Grease must stay in, and road water out, where a needle cup rocks on the cross of a steering joint. Heights are from the cross's shoulder.

- Shoulder: flat, 14 mm in diameter.
- Journal: 10.19 mm in diameter, with a 0.5 mm radius at its root.
- Cup mouth: 2.7 mm up, 16.04 mm outside, with a rounded corner of 1 mm radius.
- The cup rocks up to 35° each way about the journal; the seal should stay with the cross and add little drag.
- It is fitted through a 16 mm bore, before the cup.
- Service from −25 to +100 °C, in lithium grease, with no maintenance.
- 200,000 a year.

NBR withstands the grease and the temperatures, and compression moulding makes the ring in one piece.

The body has to hold still while the cup moves, so its 9.9 mm bore grips the journal by 0.29 mm on diameter. A 0.7 mm bevel at the foot clears the journal's root radius, and the foot matches the 14 mm shoulder. The body is only 1.6 mm high, which leaves 1.1 mm to the cup's mouth.

Contact is left to a thin skirt, to keep drag low. It is 0.8 mm thick and slopes inside to a 0.25 mm tip, 0.7 mm past the plane of the mouth. The cup's rounded corner overlaps that slope by 0.4 mm, measured square to it, and so spreads the skirt.

At 15.6 mm outside, the ring passes through the 16 mm bore.

The part in CadQuery (millimetres):

```python
"""Seal. As moulded: its body sits on the shoulder and grips the journal; only its thin skirt meets the cup, whose corner spreads it."""

import cadquery as cq

CUP_MOUTH = 11.7
ARM_D = 14
SHOULDER = 9
SEAL_D, SEAL_BORE, SEAL_BODY, SEAL_EDGE = 15.6, 9.9, 1.6, 0.7
SKIRT_T, SKIRT_TIP, SKIRT_RISE = 0.8, 0.25, 0.7  # the skirt reaches past the cup's mouth

bore, rim, tip = SEAL_BORE / 2, SEAL_D / 2, CUP_MOUTH - SHOULDER + SKIRT_RISE
seal = (
    cq.Workplane("XZ")
    .polyline([
        (bore + SEAL_EDGE, 0), (ARM_D / 2, 0), (rim, SEAL_EDGE), (rim, tip), (rim - SKIRT_TIP, tip),
        (rim - SKIRT_T, tip - SKIRT_T + SKIRT_TIP), (rim - SKIRT_T, SEAL_BODY), (bore, SEAL_BODY), (bore, SEAL_EDGE),
    ])
    .close()
    .revolve(360, (0, 0, 0), (0, 1, 0))
)

result = seal
```
